One of two jaws that close on a common centre in a machine vise; this one sits at the crank end. Measure from the lead screw's axis and the gripping plane. A hardened insert, 101.6 x 38.1 x 11, forms the gripping face, centred 37 above the axis; it needs two M6 threads at ±30 and two 4 mm pin holes at ±40. The body's top is 13.5 above the axis, with a 60 degree dovetail 15 deep whose mouth is free from -24 to +18.5, where a gib, set by screws, bears on the jaw. The channel below is 46 wide and 17.5 deep under the axis. The steel screw is Tr20 x 4 left-hand, with no full thread within 10.5 mm of the vise's centre. The jaw must slide 50.8 mm from closed, to an end plate 100 from the centre. Grip is 7 kN and screw thrust 9.1 kN, among chips and coolant. 1,500 a year.

Grip acts 37 mm above the screw, so the jaw wants to tip, and slide length matters most. The slide runs 48 mm, from 1 mm behind the gripping plane to 49, which still allows 51 mm of travel.

Block, dovetail and threaded lug are one sand casting in GJL-300. Grey iron runs well on an oiled steel screw, so the thread is cut straight into the lug. Closed, about 36 mm of it engages: nine turns of 113 mm² each, pressed at 9 MPa.

The dovetail is 14 deep and clears the way's floor by 1 mm, so the jaw rests on the body's top. The lug is 40 wide and clears the channel. The bore is 16, countersunk to 21 at both ends so that the screw starts cleanly. The insert's seat is cut 10 mm into the block, above a ledge 4.5 high that carries its lower edge.

The model, in FreeCAD:

```python
"""Front jaw."""

import FreeCAD as App
import Part
from FreeCAD import Vector
from math import radians, tan

BREAK = 0.4  # broken edges
M6 = 6
M6_CORE = 5
M6_TAP_L = 16
M6_DRILL_L = 20
DRILL_POINT = 118
BODY_H = 45
WAY_W = 48
WAY_ANGLE = 60
AXIS_H = 31.5  # lead screw above the body's underside
FLANK = 1 / tan(radians(WAY_ANGLE))  # a flank moves out so far for each mm down
GIB_ROOM = 5.5
GIB_PLAY = 0.02  # oil film at the fixed flank when the gib is set
LEAD = 4
THREAD_ANGLE = 30
NUT_BORE_D = 16
NUT_ROOT_D = 20.5
GROOVE_TIP = 1.4
GAP = 37  # between the two jaws' gripping planes as the vise is drawn
JAW_W, JAW_L, JAW_H, JAW_CHAMFER = 95, 38, 38.5, 8.5
LEDGE_L, LEDGE_H = 10, 4.5
SLIDE_H, SLIDE_LAND, LUG_W, LUG_DROP = 14, 2.5, 40, 16
NUT_MOUTH_D = 21  # countersinks at both ends of the thread
INSERT_W = 101.6
INSERT_H = 38.1
INSERT_T = 11
INSERT_SCREW_X, INSERT_PIN_X = 30, 40
PIN_D = 4
PIN_HOLE_L = 12
WAY_Z = BODY_H - AXIS_H  # the ways above the screw's axis
JAW_BACK = INSERT_T + JAW_L
INSERT_Z = WAY_Z + LEDGE_H + INSERT_H / 2
SLIDE_FAR, SLIDE_NEAR = -WAY_W / 2 + GIB_PLAY, WAY_W / 2 - GIB_ROOM
NUT_PHASE = (LEAD / 2 - GAP / 2) % LEAD  # times the jaws' threads to the screw's

Y = Vector(0, 1, 0)


def blind_hole(d, depth, pos):
    """A drilled hole from pos along +Y, with the drill's point."""
    point = Part.makeCone(d / 2, 0, d / 2 / tan(radians(DRILL_POINT / 2)), pos + Y * depth, Y)
    return Part.makeCylinder(d / 2, depth, pos, Y).fuse(point)


def tapped_m6(pos):
    """A blind M6 hole from pos along +Y."""
    return blind_hole(M6_CORE, M6_DRILL_L, pos).fuse(Part.makeCylinder(M6 / 2, M6_TAP_L, pos, Y))


def thread_groove(floor_d, mouth_d, turns, left):
    """A trapezoidal groove about Z, starting on +X."""
    half = GROOVE_TIP / 2 + abs(mouth_d - floor_d) / 2 * tan(radians(THREAD_ANGLE / 2))
    path = Part.Wire(Part.makeLongHelix(LEAD, turns * LEAD, floor_d / 2, 0, left))
    points = [(floor_d / 2, -GROOVE_TIP / 2), (mouth_d / 2, -half), (mouth_d / 2, half), (floor_d / 2, GROOVE_TIP / 2)]
    profile = Part.makePolygon([Vector(x, 0, z) for x, z in points + points[:1]])
    groove = path.makePipeShell([profile], True, True)
    if groove.Volume < 0:
        groove.reverse()
    return groove


def jaw_section():
    """The outline of block, dovetail and lug about the screw's axis, from the far top corner round."""
    land_z, slide_z, out = WAY_Z - SLIDE_H + SLIDE_LAND, WAY_Z - SLIDE_H, (SLIDE_H - SLIDE_LAND) * FLANK
    far, near = ([(s * JAW_W / 2, WAY_Z + JAW_H), (s * JAW_W / 2, WAY_Z), (x, WAY_Z), (x + s * out, land_z), (x + s * out, slide_z), (s * LUG_W / 2, slide_z), (s * LUG_W / 2, -LUG_DROP)]
                 for s, x in ((-1, SLIDE_FAR), (1, SLIDE_NEAR)))
    return far + near[::-1]


section = jaw_section()
outline = Part.makePolygon([Vector(x, JAW_BACK, z) for x, z in section + section[:1]])
jaw = Part.Face(outline).extrude(Y * -(JAW_L + LEDGE_L))

top_z = WAY_Z + JAW_H
back_edge = [e for e in jaw.Edges
             if abs(e.CenterOfMass.z - top_z) < 1e-4 and abs(e.CenterOfMass.y - JAW_BACK) < 1e-4]
jaw = jaw.makeChamfer(JAW_CHAMFER, back_edge)
side_edges = [e for e in jaw.Edges
              if abs(e.CenterOfMass.z - top_z) < 1e-4 and abs(abs(e.CenterOfMass.x) - JAW_W / 2) < 1e-4]
jaw = jaw.makeChamfer(BREAK, side_edges)

# Seat and ledge for the insert
jaw = jaw.cut(Part.makeBox(INSERT_W, LEDGE_L, INSERT_H,
                           Vector(-INSERT_W / 2, INSERT_T - LEDGE_L, INSERT_Z - INSERT_H / 2)))
for s in (-1, 1):
    jaw = jaw.cut(tapped_m6(Vector(s * INSERT_SCREW_X, INSERT_T, INSERT_Z)))
    jaw = jaw.cut(blind_hole(PIN_D, PIN_HOLE_L, Vector(s * INSERT_PIN_X, INSERT_T, INSERT_Z)))

# Thread in the lug
jaw = jaw.cut(Part.makeCylinder(NUT_BORE_D / 2, 3 * JAW_BACK, Y * (-1.5 * JAW_BACK), Y))
mouth_r = NUT_MOUTH_D / 2
jaw = jaw.cut(Part.makeCone(mouth_r, 0, mouth_r, Y * (INSERT_T - LEDGE_L), Y))
jaw = jaw.cut(Part.makeCone(0, mouth_r, mouth_r, Y * (JAW_BACK - mouth_r), Y))
groove = thread_groove(NUT_ROOT_D, NUT_BORE_D - 0.5, JAW_BACK // LEAD + 3, left=True)
groove = groove.rotated(Vector(0, 0, 0), Vector(1, 0, 0), -90)
jaw = jaw.cut(groove.translated(Y * (NUT_PHASE - 2 * LEAD)))

result = max(jaw.Solids, key=lambda s: s.Volume)
Part.show(result)
```
